Design the cover round a drone's battery pack. The datum is the middle of its underside.

The cells' metal frame, 141 x 360 x 230 mm, carries the pack's weight. It has M5 threads below on 100 x 300 mm, and its lower edges are chamfered by 3 mm. Foam pads need 4 mm all round it. At 195 mm up, a 28 mm bush runs from each end of the frame to the cradle and must not load the cover.

The cradle leaves 382 mm between its ends up to 310 mm high; on the inner side a rail stands 81.5 mm from the middle, from 150 to 310 mm up. A guard rail screws to the outer side at 116 mm each way, 245 and 290 mm up. The lid's skirt measures 168 x 387 mm inside at 345 mm up, with screws in the long sides at 120 mm each way, 331 mm up. These eight screws use press-in bushes for 7 mm holes.

The cells warm by 20 K in a flight and need air; a hood will cover openings low on the inner side. Water must run out. 200 a year.

The frame carries the weight, so the case can be thin plastic. At 200 a year I choose rotational moulding in HDPE: the tool is cheap, and sprays do not attack it. The wall is 3 mm.

Outside it is 155 x 374 x 345 mm, which leaves 4 mm for the pads inside and 4 mm to each cradle end. Above the cradle, from 313 mm up, it steps out by 6 mm to fill the lid's skirt. It is moulded closed, and a mouth of 149 x 368 mm is then milled out. The lip that stays stiffens the rim, and the cells still pass.

The bushes go through 34 mm holes with 3 mm of room all round, so they cannot load the wall. Seven slots of 80 x 10 mm low in the inner face give about 5,400 mm² for air. Four 8 mm holes near the floor's edge, about half clear of the frame, drain it.

CAD program (CadQuery, mm):

```python
"""Battery case. The middle of its underside lies at (0, 0, 380), and its inner side faces -x."""

import math
import cadquery as cq

CLEAR = {3: 3.4, 4: 4.5, 5: 5.5, 6: 6.6, 8: 9, 10: 11}
CASE = (155, 374, 345)
CASE_Z = 380
CASE_CORNER = 14
CASE_T = 3
CASE_STEP, CASE_STEP_Z = 6, 693  # the collar that carries the lid
CASE_GRID = (100, 300)  # the case is only a cover, screwed to the underside of the cells' frame
RAIL_PITCH = 58
RAIL_SCREW_Z = {"outer": (625, 670), "inner": (550, 675)}
KNOB_Z = 575
CASE_HOLE = 34
LOUVRE_W, LOUVRE_PITCH, LOUVRE_L, LOUVRE_AT, LOUVRE_COUNT = 10, 18, 80, (-64, 445), 7  # in the inner face; the cells warm by 20 K in a flight, and cool on the ground
WEEP_D, WEEP_GRID = 8, (136, 240)  # holes in the edge of the floor drain the case
LID_SCREW_Z = 711
LID_SCREW_Y = 120
LID_BUSH_D = 7
SIDES = (-1, 1)


def tan(a):
    return math.tan(math.radians(a))


def rounded(width, height, radius):
    return cq.Sketch().rect(width, height).vertices().fillet(radius)


GUARD_SCREWS = [(s * 2 * RAIL_PITCH, z) for s in SIDES for z in RAIL_SCREW_Z["outer"]]  # in the outer rail's web
CASE_TOP = CASE_Z + CASE[2]
CASE_MOUTH = (CASE[0] - 2 * CASE_T, CASE[1] - 2 * CASE_T)
LID_SCREWS = [(s * LID_SCREW_Y, LID_SCREW_Z) for s in SIDES]
LOUVRES = [(LOUVRE_AT[0] + (i - (LOUVRE_COUNT - 1) / 2) * LOUVRE_PITCH, LOUVRE_AT[1]) for i in range(LOUVRE_COUNT)]  # y and z


def case_body(inset):
    """The case's outside, or with inset its inside."""
    shoulder = CASE_STEP_Z + inset * tan(22.5)
    sections = [
        rounded(CASE[0] + 2 * (grow - inset), CASE[1] + 2 * (grow - inset), CASE_CORNER + grow - inset).moved(cq.Location(cq.Vector(0, 0, z)))
        for z, grow in ((CASE_Z + inset, 0), (shoulder, 0), (shoulder + CASE_STEP, CASE_STEP), (CASE_TOP - inset, CASE_STEP))
    ]
    return cq.Workplane("XY").placeSketch(*sections).loft(ruled=True).faces("<Z or >Z").edges().fillet(8 - inset)


mouth = cq.Workplane("XY", origin=(0, 0, CASE_TOP)).placeSketch(rounded(*CASE_MOUTH, CASE_CORNER - CASE_T)).extrude(-2 * CASE_T)
louvres = (
    cq.Workplane("YZ", origin=(-CASE[0] / 2, 0, 0))
    .pushPoints(LOUVRES)
    .slot2D(LOUVRE_L, LOUVRE_W, 90)
    .extrude(2 * CASE_T, both=True)
)
knob_holes = cq.Workplane("XZ", origin=(0, 0, KNOB_Z)).circle(CASE_HOLE / 2).extrude(CASE[1], both=True)
lid_holes = cq.Workplane("YZ").pushPoints(LID_SCREWS).circle(LID_BUSH_D / 2).extrude(CASE[0], both=True)
guard_holes = cq.Workplane("YZ").pushPoints(GUARD_SCREWS).circle(LID_BUSH_D / 2).extrude(CASE[0])
floor = cq.Workplane("XY", origin=(0, 0, CASE_Z))
case_holes = floor.rarray(*CASE_GRID, 2, 2).circle(CLEAR[5] / 2).extrude(2 * CASE_T)
weep_holes = cq.Workplane("XY", origin=(0, 0, CASE_Z)).rarray(*WEEP_GRID, 2, 2).circle(WEEP_D / 2).extrude(2 * CASE_T)

result = (
    case_body(0)
    .cut(case_body(CASE_T))
    .cut(mouth)
    .cut(louvres)
    .cut(knob_holes)
    .cut(lid_holes)
    .cut(guard_holes)
    .cut(case_holes)
    .cut(weep_holes)
)
```
